- The frame that opens over the pipe in a bench vise and takes the screw's thrust. Datum: midway between its two foot holes; x right, y up.
- Feet at (±49.5, 0) straddle base lugs 9 mm thick, on 11.4 mm bolts. The right foot is the hinge. The left lands on its lug's top at y 12, and may arrive 4 mm aside.
- Open 90 degrees, the right leg lies on a ledge 16 mm from the hinge axis.
- Hook: 9 mm thick, 22 mm wide at its eye, on a 9 mm pin at (-56.5, 49); swings outward 70 degrees from its latched place.
- Feed screw, 3/4-10, on x 0. Its handle sweeps at y 130.
- Slide: 76 mm wide, with end grooves 17.6 mm wide and 70.4 mm between their floors; its top reaches y 84.
- 2 inch pipe passes through.
- Load: 8 kN up the screw, 14 kN if greased; 4.7 and 8.4 kN at the hinge.
- 5,000 a year, knocks.

Thrust at the crown bends the frame, and it gets knocked about, so I choose ductile iron EN-GJS-500-7. It is sand cast flat, with draft both ways from the middle plane and cored slots in the legs.

The frame is 22 mm thick. Slots of 11 mm leave cheeks of 5.5 mm and 1 mm of air each side of a lug. The left slot runs on up for the hook.

At the crown the section swells to 32 mm, which leaves 6.5 mm of iron beside the thread. About 37 mm of thread is engaged. Between crown and feet the sides are hollowed to an 8 mm web to save weight.

The window is milled 71 mm wide, with ribs 17 mm thick that guide the slide with 0.3 mm of play. The left fork has a milled roof at y 12 as its stop, and bevels at its mouth to catch a lug that stands aside. The right leg's edge lies 16 mm outside its hole, to meet the ledge.

CAD program (FreeCAD, mm):

```python
"""Yoke."""

import math

import FreeCAD as App
import Part
from FreeCAD import Vector

LUG_X = 49.5
LUG_R = 13
HINGE_D, LOCK_HOLE = 11.5, 11.8  # reamed in both lugs and the hinge foot, and drilled in the free foot, to pass the bolts' shoulder
LEAD_IN = 1.5
STOP_Y, STOP_STOCK = 12, 1.5  # the left fork's milled roof lands on its lug's milled top, and so sets the latch's play
YOKE_T, BOSS_T, WEB_T, FORK_GAP = 22, 32, 8, 11
YOKE_EDGE_R = 5  # one radius all round
WINDOW_X = 35.5
FOOT_Y = -14.7
LEAD_APEX = FOOT_Y + 0.3 + LEAD_IN + FORK_GAP / 2  # where the free fork's two bevels would meet
YOKE_OUTLINE = [(0, 128.5, 150), (71.8, 110.8, 40), (65.5, 30, 300), (65.5, FOOT_Y, 15.2), (34, FOOT_Y, 15.2), (34, 79.5, 7), (0, 86, 100)]
YOKE_PLAN = [(0, BOSS_T / 2 + 3, 16), (12.5, YOKE_T / 2, 14), (80, YOKE_T / 2, 0), (80, -1, 0)]  # the crown swells round the thread
GUIDE_T, GUIDE_X, GUIDE_TOP, WINDOW_SIDE_TOP = 17, 39, 80, 75
GUIDE_END_R = 3.5  # the cutter's run-out
HOOK_AT = (-56.5, 49)
DISH_D, DISH_FLOOR_D, DISH_DEPTH = 20, 13, 1  # round each end of the hook pin
PIN_HOLE = 9.1
SPOT_D, SPOT_Y, MOUTH_D = 25, 122, 20  # the crown is spot-faced and countersunk for its thread
HINGE_SLOT = [(25, -28, 4), (80, -28, 4), (80, 45, 4), (52, 15.5, 10), (25, 15.5, 4)]
HOOK_SLOT = [(-25, -28, 4), (-25, STOP_Y - STOP_STOCK, 4), (-57, STOP_Y - STOP_STOCK, 3), (-43.5, 45, 10), (-43.5, 62, 12), (-82, 62, 4), (-82, -28, 4)]
SHOULDER_HOLLOW = [(38, 80, 43, 85), (28, 83, 31, 90), (15, 86, 22, 92), (15, 103, 22, 97),
                   (16, 121, 23, 101), (39, 115, 36, 99), (58, 103, 46, 93), (66, 83, 50, 83)]
LEFT_HOLLOW = SHOULDER_HOLLOW + [(62, 67, 51, 76), (40, 65, 45, 76)]
RIGHT_HOLLOW = SHOULDER_HOLLOW + [(64, 60, 50, 62), (62, 42, 50, 45), (61, 25, 50, 35), (39, 25, 45, 35), (39, 44, 45, 46), (39, 64, 45, 66)]
SCREW_D = 19.05

ORIGIN = Vector(0, 0, 0)
X_AXIS, Y_AXIS, Z_AXIS = Vector(1, 0, 0), Vector(0, 1, 0), Vector(0, 0, 1)


def outline(rows, inset=0):
    """A closed wire from (x, y, corner radius) rows, drawn in by the inset."""
    corners = [Vector(x, y, 0) for x, y, _ in rows]
    sides = list(zip(corners, corners[1:] + corners[:1]))
    winding = math.copysign(1, sum(a.cross(b).z for a, b in sides))
    inward = [Vector(a.y - b.y, b.x - a.x, 0).normalize() * winding for a, b in sides]
    bends = []
    for k, (x, y, radius) in enumerate(rows):
        before, after = inward[k - 1], inward[k]
        reach = radius if before.cross(after).z * winding > 0 else -radius  # negative in a hollow corner
        center = corners[k] + (before + after) * (reach / (1 + before.dot(after)))
        middle = (before + after).normalize()
        bends.append([center - way * (reach - inset) for way in (before, middle, after)])
    edges = []
    for k, (start, middle, end) in enumerate(bends):
        if rows[k][2]:
            edges.append(Part.Arc(start, middle, end).toShape())
        edges.append(Part.LineSegment(end, bends[(k + 1) % len(bends)][0]).toShape())
    return Part.Wire(edges)


def both_sides(rows):
    """The rows of a right half, followed by their mirror image."""
    return rows + [(-x, y, radius) for x, y, radius in reversed(rows) if x]


def prism(rows, height):
    """A straight prism that stands on the XY plane."""
    return Part.Face(outline(rows)).extrude(Vector(0, 0, height))


def drafted(rows, height, angle):
    """A prism on the XY plane whose sides lean in by the draft angle."""
    top = outline(rows, height * math.tan(math.radians(angle)))
    top.translate(Vector(0, 0, height))
    return Part.makeLoft([outline(rows), top], True, True)


def hollow(rows, top, floor):
    """A soft-edged dish that sinks in an S from its rim at top to its floor."""
    rings = [[Vector(a + (c - a) * across, b + (d - b) * across, top + (floor - top) * down) for a, b, c, d in rows]
             for across, down in ((0, 0), (0.4, 0.08), (0.6, 1), (1, 1))]
    sides = []
    for k in range(len(rows)):
        poles = [
            [(ring[k - 2] + ring[k - 1]) * 0.5 for ring in rings],
            [ring[k - 1] for ring in rings],
            [(ring[k - 1] + ring[k]) * 0.5 for ring in rings],
        ]
        slope = Part.BSplineSurface()
        slope.buildFromPolesMultsKnots(poles, [3, 3], [4, 4], [0.0, 1.0], [0.0, 1.0], False, False, 2, 3)
        sides.append(slope.toShape())
    ends = []
    for z in (top, floor):
        rim = [edge for side in sides for edge in side.Edges if abs(edge.CenterOfMass.z - z) < 0.01]
        ends.append(Part.Face(Part.Wire(rim)))
    return Part.Solid(Part.Shell(sides + ends))


def face_rim(part):
    """The edges round those faces of a part that look up."""
    edges = []
    for face in part.Faces:
        u0, u1, v0, v1 = face.ParameterRange
        if face.normalAt((u0 + u1) / 2, (v0 + v1) / 2).z > 0.7:
            edges.extend(face.Edges)
    return [edge for edge in edges if sum(edge.isSame(other) for other in edges) == 1]


def with_mirror(half):
    """A half that stands on the XY plane, joined to its mirror image."""
    return half.fuse(half.mirror(ORIGIN, Z_AXIS))


def yoke_blank():
    """The yoke as its pattern shapes it, without the cored slots and the hollows."""
    plan = prism(both_sides(YOKE_PLAN), 160)
    plan.rotate(ORIGIN, X_AXIS, 90)
    plan.translate(Vector(0, 140, 0))
    half = drafted(both_sides(YOKE_OUTLINE), BOSS_T / 2 + 1, 2).common(plan)
    half = half.makeFillet(YOKE_EDGE_R, face_rim(half))
    dish = Part.makeCone(DISH_FLOOR_D / 2, DISH_D / 2, DISH_DEPTH + 0.1, Vector(*HOOK_AT, YOKE_T / 2 - DISH_DEPTH))
    return with_mirror(half.cut(dish))


def yoke_slot(rows):
    """The cored slot of a fork; the left one runs on up for the hook."""
    half = drafted(rows, FORK_GAP / 2, 2)
    top = max(half.Faces, key=lambda face: face.CenterOfMass.z)
    return with_mirror(half.makeFillet(2, top.Edges))


def guide_cut(x, top, depth, z):
    cutter = prism(both_sides([(x, -22, 0), (x, top, GUIDE_END_R)]), depth)
    cutter.translate(Vector(0, 0, z))
    return cutter


yoke = yoke_blank()
for rows in (HINGE_SLOT, HOOK_SLOT):
    yoke = yoke.cut(yoke_slot(rows))
yoke = yoke.cut(guide_cut(WINDOW_X, WINDOW_SIDE_TOP, 2 * YOKE_T, -YOKE_T))
for z in (GUIDE_T / 2, -GUIDE_T / 2 - YOKE_T):
    yoke = yoke.cut(guide_cut(GUIDE_X, GUIDE_TOP, YOKE_T, z))
yoke = yoke.cut(Part.makeBox(2 * LUG_R + 4, 2 * STOP_Y, FORK_GAP, Vector(-LUG_X - LUG_R - 2, -STOP_Y, -FORK_GAP / 2)))
lead_x = -LUG_X - LUG_R
lead = Part.makePolygon([
    Vector(lead_x, LEAD_APEX, 0),
    Vector(lead_x, LEAD_APEX - 10, -10),
    Vector(lead_x, LEAD_APEX - 10, 10),
    Vector(lead_x, LEAD_APEX, 0),
])
yoke = yoke.cut(Part.Face(lead).extrude(Vector(2 * LUG_R, 0, 0)))
for at, size in (((LUG_X, 0), HINGE_D), ((-LUG_X, 0), LOCK_HOLE), (HOOK_AT, PIN_HOLE)):
    yoke = yoke.cut(Part.makeCylinder(size / 2, 2 * YOKE_T, Vector(*at, -YOKE_T)))
spot = Vector(0, SPOT_Y, 0)
yoke = yoke.cut(Part.makeCylinder(SPOT_D / 2, 5, spot, Y_AXIS))
yoke = yoke.cut(Part.makeCylinder(SCREW_D / 2, 50, spot, -Y_AXIS))
yoke = yoke.cut(Part.makeCone(MOUTH_D / 2, 0, MOUTH_D / 2, spot, -Y_AXIS))
yoke = yoke.removeSplitter()

# the hollows' faces run smoothly into each other and stay separate
for dish in (hollow(RIGHT_HOLLOW, YOKE_T / 2 + 0.6, WEB_T / 2), hollow(LEFT_HOLLOW, YOKE_T / 2 + 0.6, WEB_T / 2).mirror(ORIGIN, X_AXIS)):
    yoke = yoke.cut(dish).cut(dish.mirror(ORIGIN, Z_AXIS))

result = yoke
Part.show(result)
```
